This is the fixed beam of a telescopic boom; an outer tube slides along it. Distances are from the boom's pivot.

- The beam's centreline lies 20 mm above the pivot.
- A pivot boss of 44 mm passes through it crosswise. Two plates clasp its sides and are joined to it.
- The outer tube is 70 wide and 110 high inside. On each of the four faces there must be room for a 4 mm wear pad, a 0.8 mm shim and 0.2 mm of play.
- The pads are 80 long, centred at 922. Each is held by two M5 screws 50 apart, which can't be reached from inside.
- Worst bending: 5.7 kN m at 205, from a 350 kg load and the boom's own head.
- Outdoor use.
- 150 a year.

Pads, shims and play take 5 mm on every side, so the beam is 60 wide and 100 high. A standard rectangular tube has that size, and it only needs sawing, drilling and tapping in a jig.

The wall is free, and I take 6 mm in S355. With corners of radius 10 the section modulus is about 42,000 mm³, so 5.7 kN m gives 136 MPa, a factor of 2.6 on yield. The same wall holds seven turns of M5 thread. The pad screws therefore go straight into it, and nobody has to reach inside with a nut.

The tube runs from 45 behind the pivot to 965 ahead, 3 mm past the end of the pads. The boss passes through a 44.5 mm hole in both sides, 20 below the centreline. Its lower edge stays above the tube's bottom wall.

Bare S355 rusts outdoors, so the beam is painted once the two plates are welded on, with the M5 threads plugged.

The model, in CadQuery:

```python
"""Inner boom. Fixed between two plates at the pivot; the outer boom slides out over it.
Z runs along the boom, from the pivot toward the pads, and Y up. The origin lies on the tube's centreline, TUBE_H above the pivot."""

import cadquery as cq

BOSS_CUT = 44.5
BOOM_CORNER = 10
TUBE_H = 20
INNER_TUBE, INNER_FROM, INNER_TO = (60, 100, 6), -45, 965
PAD_PITCH = 50
NOSE_PAD_S = 922
PAD_HOLES = [(-PAD_PITCH / 2, 0), (PAD_PITCH / 2, 0)]


def rounded_bar(wide, high, radius):
    return (
        cq.Workplane("XY")
        .workplane(offset=INNER_FROM)
        .rect(wide, high)
        .extrude(INNER_TO - INNER_FROM)
        .edges("|Z")
        .fillet(radius)
    )


def bores(plane, diameter, points, depth):
    """Cylinders to cut through the tube's walls."""
    return cq.Workplane(plane).pushPoints(points).circle(diameter / 2).extrude(depth, both=True)


wide, high, wall = INNER_TUBE

tube = rounded_bar(wide, high, BOOM_CORNER).cut(
    rounded_bar(wide - 2 * wall, high - 2 * wall, BOOM_CORNER - wall)
)
tube = tube.cut(bores("YZ", BOSS_CUT, [(-TUBE_H, 0)], wide))
for plane in ("YZ", "XZ"):
    tube = tube.cut(bores(plane, 5, [(0, NOSE_PAD_S + s) for s, _ in PAD_HOLES], high))

result = tube
```
